Beside a robot's wrist, the arm's cables end and the tool's cables begin. One support has to hold everything there. Positions are from the wrist's pivot, x forward and y up, all in one upright plane:

- The wrist housing offers two M6 threads at (88, −32) and (116, −60).
- A clamp for the arm's level bundle is centred at (82, 14).
- A clamp for the tool's cables is centred at (130, −158). It aims 25° down toward the front.
- Both clamps measure 59 × 30 mm and have two M6 threads 40 mm apart, square to their cables.
- A block with the plug couplings stands at (76, −60), with M6 threads 12 mm above and below that point.

The tool turns by ±300° and tugs at its cables; count on 100 N. Water and dust reach this place. We need 800 a year.

Everything lies in one plane, so a flat plate is enough: 6 mm S355, laser-cut without a fold. It spans 242 mm from top to bottom and 92 mm across, with an outline drawn round the two clamps and the coupling block.

Eight 6.6 mm holes carry the neighbours. Two take the housing's screws, two each clamp, and two the block. The lower clamp's pair is turned by 25°, so the plate itself sets the direction in which the tool's cables leave.

That clamp hangs 98 mm below the lower housing screw. A tug of 100 N square to the plate makes about 21 MPa at the section through that screw, so there is plenty in hand for repeated pulling.

The lower left corner is cut away at a slant, where nothing is fastened. Tumbling rounds the edges, since cables move close by, and powder coating keeps rust off.

The part in FreeCAD (millimetres):

```python
"""Wrist bracket."""

import FreeCAD as App
import Part
from FreeCAD import Vector
from math import cos, radians, sin

CLEAR = {3: 3.4, 4: 4.5, 5: 5.5, 6: 6.6, 8: 9, 10: 11, 12: 13.5, 16: 17.5}


def polar(r, angle, centre=(0, 0)):
    return (centre[0] + r * cos(radians(angle)), centre[1] + r * sin(radians(angle)))


CLAMP_SCREWS = 40
WRIST_BRACKET_SCREWS = [(88, -32), (116, -60)]
WRIST_BRACKET_T = 6
WRIST_PLATE = [(64, -82, 8), (106, -190, 8), (140, -190, 8), (156, -130, 20), (140, 52, 8), (64, 52, 8)]
WRIST_CLAMP, TRAY_FEED, FEED_SLOPE = (82, 14), (130, -158), -25  # the feed clamp aims down at the side of the tool flange
COUPLING_AT = (76, -60)


def rounded(corners, t):
    """A plate whose upright edges are rounded; its corners are (x, y, radius)."""
    points = [Vector(x, y, 0) for x, y, _ in corners]
    plate = Part.Face(Part.makePolygon(points + points[:1])).extrude(Vector(0, 0, t))
    for x, y, r in corners:
        middle = Vector(x, y, t / 2)
        plate = plate.makeFillet(r, [e for e in plate.Edges if e.CenterOfMass.distanceToPoint(middle) < 1e-3])
    return plate


def flat(corners, t, holes=()):
    """A piece cut from plate: its outline and its round holes (x, y, d)."""
    return rounded(corners, t).cut([Part.makeCylinder(d / 2, t + 2, Vector(x, y, -1)) for x, y, d in holes])


clamps = [polar(s * CLAMP_SCREWS / 2, 90 + slope, at) for at, slope in ((WRIST_CLAMP, 0), (TRAY_FEED, FEED_SLOPE)) for s in (-1, 1)]
coupling = [(COUPLING_AT[0], COUPLING_AT[1] + s * 12) for s in (-1, 1)]

result = flat(WRIST_PLATE, WRIST_BRACKET_T, [(x, y, CLEAR[6]) for x, y in WRIST_BRACKET_SCREWS + clamps + coupling])
Part.show(result)
```
